A talking robot hears through two small holes in its sloping housing, while the microphones sit on a flat board inside. This part leads the sound from one hole to one microphone and keeps the robot's own loudspeaker out. Heights are from the table, radii from the body's vertical axis.

- Housing: its inner face is at radius 25.9 at height 29.5, and leans inward by 22.4° from vertical as it rises. The Ø1 hole opens there. Below height 28.1 the face is upright, at radius 26.5.
- Board: underside at 33, with a Ø0.5 port at radius 20.5.
- Seat: floor at 27.3, 5.2 wide, starting at radius 18.2 and open outward and upward.
- It must seal at both ends in spite of moulding tolerances, and must not bend the board.
- −20 to 70 °C.
- Two in each robot, 40,000 a year.

Sealing two faces that lie at an angle, with tolerances on both, calls for something soft at −20 °C as well as at 70 °C. Silicone stays so, and is pressed in a simple mould with one side pin.

The part is a block 5.2 mm wide that fills its seat. Its outer face follows the housing's slope but stands 0.4 mm proud of it, so the cone squeezes it tight when it comes down. A level duct of 1.6 mm, wider than the housing's hole to forgive misalignment, meets an upright one of 1.8 mm under the port.

If the whole top pressed on the board it would push hard. So the block stops at 31.9 mm, and only a thin lip, 1.5 mm tall with a wall of 0.55 mm, reaches the board. It is 0.4 mm too high and gives way easily.

The model, in CadQuery:

```python
"""Microphone boot."""

import math
import cadquery as cq

WALL = 1.7
CONE_Z = 25.3
CONE_R = 29.5
CONE_ANGLE = 22.4
SLOPE = math.tan(math.radians(CONE_ANGLE))
CONE_WALL = WALL / math.cos(math.radians(CONE_ANGLE))
MIC_Z = 29.5
MAIN_Z = 33
MIC_R, BOOT_Z, BOOT_IN, BOOT_W, BOOT_SQUEEZE, DUCT = 20.5, 27.3, 18.2, 5.2, 0.4, 1.6
BOOT_LIP, BOOT_LIP_H = 0.55, 1.5


def cone_r(z):
    """Radius of the body's sloping outside at a height."""
    return CONE_R - SLOPE * (z - CONE_Z)


def boot_duct():
    start = MIC_R - DUCT / 2
    return (
        cq.Workplane("YZ", origin=(start, 0, MIC_Z))
        .circle(DUCT / 2)
        .extrude(CONE_R - start)
    )


lip, nose = MAIN_Z + BOOT_SQUEEZE, CONE_WALL - BOOT_SQUEEZE
top = lip - BOOT_LIP_H
step = MIC_Z - 1.3
hole_end = MIC_Z - DUCT / 2 - 0.1

block = cq.Workplane("XY", origin=(BOOT_IN + 6, 0, BOOT_Z)).box(
    12, BOOT_W, top - BOOT_Z, centered=(True, True, False)
)
lip_boss = (
    cq.Workplane("XY", origin=(MIC_R, 0, top))
    .circle(DUCT / 2 + 0.1 + BOOT_LIP + BOOT_LIP_H * math.tan(math.radians(3)))
    .extrude(BOOT_LIP_H, taper=3)
)
mic_hole = (
    cq.Workplane("XY", origin=(MIC_R, 0, hole_end))
    .circle((DUCT + 0.2) / 2)
    .extrude(lip - hole_end)
)

boot = (
    cq.Workplane("XZ")
    .polyline([
        (0, BOOT_Z),
        (cone_r(step) - nose, BOOT_Z),
        (cone_r(step) - nose, step),
        (cone_r(top) - nose, top),
        (0, top),
    ])
    .close()
    .revolve(360, (0, 0, 0), (0, 1, 0))
    .intersect(block)
    .union(lip_boss)
    .cut(mic_hole)
    .cut(boot_duct())
)

result = boot
```
